Under the front of a toy robot a turret swivels endlessly and carries the driven wheels. You design its housing. Heights are from the floor, on the swivel axis.

Above is a nylon gearbox with a 7.2 mm hole from 24.2 to 28.5 mm; its lower face, at 24.2, rests on the turret. A 3.5 mm shaft comes down the axis to a mitre gear whose hub ends at 18.5. The drive axle lies level at 10 mm and is 2.5 mm thick where it bears. Its gear reaches 8.5 mm to one side, and its wheels, 20 mm across and 5 wide, are centred 12.9 mm out. Axle and gears go in from below; a cover then closes the housing at 4.4 mm with two 2.6 × 8 screws, through posts on it that rise to 7 mm.

The surroundings leave a radius of 24 mm at the bottom, 26 at 9.5 mm and 18.3 at 23 mm. The turret carries 2.2 N, or 52 N in a hard set-down, and must swivel easily without grease. 100,000 a year.

Everything here slides: the turret in the gearbox, the shaft in the turret, the axle in its bearings. Acetal does all three dry, and one moulding keeps the axes in line.

It is a cup with 1.6 mm walls, open below so that axle and gears drop in. The outside is 46 mm across at the rim and tapers to 34.6 at the roof, which follows the room and gives generous draft.

On the roof stands a 7 mm hub for the gearbox's hole, with a collar 9 mm across at its foot. The collar takes the weight at a small radius: 2.2 N × 0.2 × 4 mm is about 2 mN m of drag. The hub's slight play lets the turret rock, so both wheels stay on the floor. The shaft's bore is 3.6 mm and 10 mm long.

Two ribs, from 8.7 to 10.1 mm each side, hold the upper halves of the axle's bearings. The toy's weight presses the axle into them, so the cover is spared. Two bosses 14 mm from the axis take the screws.

CAD program (OpenSCAD, mm):

```openscad
// Turret.

$fn = 96;

SIDES = [-1, 1];
THIN_WALL = 1.6;
DRAFT = 0.7;
CORE_DRAFT = 0.5;
PLAY = 0.2;
PILOT_D = 2.1;
BOSS_D = 5.2;
SEAT_D = 2.5;
SHOULDER_D = 3.5;
RUNNING = 0.1;
TURRET_R = 23;
TURRET_TAPER = 5.7;
TURRET_Z = [4.4, 8, 23];
TURRET_HUB_D = 7;
TURRET_HUB_TOP = 28.7;
THRUST_D = 9;  // carries 2.2 N and drags with 2 mN m; the turret rocks 1 degree on it, so each wheel keeps a third of the load or more
WHEEL_R = 10;
TURRET_SCREW_X = 14;
AXLE_RIB_Y = [8.7, 10.1];
MITRE_HUB = 8.5;
JOURNAL_Z = 24.2;
COVER_Z = [TURRET_Z[0] - 1.4, 7];

top = TURRET_Z[2];
hub_start = WHEEL_R + MITRE_HUB + PLAY;
eps = 0.01;

// A round pin or hole that narrows by its draft along its way.
module post(length, d, draft = 0) {
    cylinder(h = length, r1 = d / 2, r2 = d / 2 - length * tan(draft));
}

// A shaft hole along z with a lead-in at each end.
module bore(d, start, end, lead = 0.25) {
    rotate_extrude()
        polygon([
            [0, start - eps], [d / 2 + lead, start - eps],
            [d / 2 + lead, start], [d / 2, start + lead],
            [d / 2, end - lead], [d / 2 + lead, end],
            [d / 2 + lead, end + eps], [0, end + eps]
        ]);
}

module turret_form(inset = 0) {
    low = TURRET_Z[0];
    waist = TURRET_Z[1];
    r = TURRET_R - inset;
    rotate_extrude($fn = 192)
        polygon([
            [0, low - inset],
            [r, low - inset],
            [r - 0.1, waist - inset * 0.2],
            [r - TURRET_TAPER + inset * 0.3, top - inset],
            [0, top - inset]
        ]);
}

// Both bearings of the drive axle, from the turret's roof to the axle's middle.
module axle_rib() {
    width = 7;
    thickness = AXLE_RIB_Y[1] - AXLE_RIB_Y[0];
    height = top - WHEEL_R;
    growth = 2 * height * tan(0.5);
    for (s = SIDES)
        translate([0, s * (AXLE_RIB_Y[0] + AXLE_RIB_Y[1]) / 2, WHEEL_R])
            linear_extrude(height = height, scale = [1 + growth / width, 1 + growth / thickness])
                square([width, thickness], center = true);
}

module room() {
    difference() {
        turret_form(THIN_WALL);
        for (s = SIDES)
            translate([s * TURRET_SCREW_X, 0, COVER_Z[1]])
                post(16, BOSS_D - 0.2, -DRAFT);
        axle_rib();
        translate([0, 0, hub_start])
            post(5, TURRET_HUB_D - 1);
    }
}

module hub(chamfer = 0.4) {
    r = (TURRET_HUB_D + 0.05) / 2;
    length = TURRET_HUB_TOP - top;
    rotate_extrude()
        polygon([
            [0, top - eps],
            [r, top - eps],
            [r, top],
            [r - (length - chamfer) * tan(CORE_DRAFT), TURRET_HUB_TOP - chamfer],
            [r - length * tan(CORE_DRAFT) - chamfer, TURRET_HUB_TOP],
            [0, TURRET_HUB_TOP]
        ]);
}

module turret() {
    difference() {
        union() {
            turret_form();
            hub();
            translate([0, 0, top - eps])
                post(JOURNAL_Z - top + eps, THRUST_D);
        }
        room();
        // pilots
        for (s = SIDES)
            translate([s * TURRET_SCREW_X, 0, COVER_Z[1] - eps])
                post(13 + eps, PILOT_D + 2 * eps * tan(CORE_DRAFT), CORE_DRAFT);
        bore(SHOULDER_D + RUNNING, hub_start, TURRET_HUB_TOP);
        translate([0, -12, WHEEL_R])
            rotate([-90, 0, 0])
                post(24, SEAT_D + RUNNING);
    }
}

turret();
```
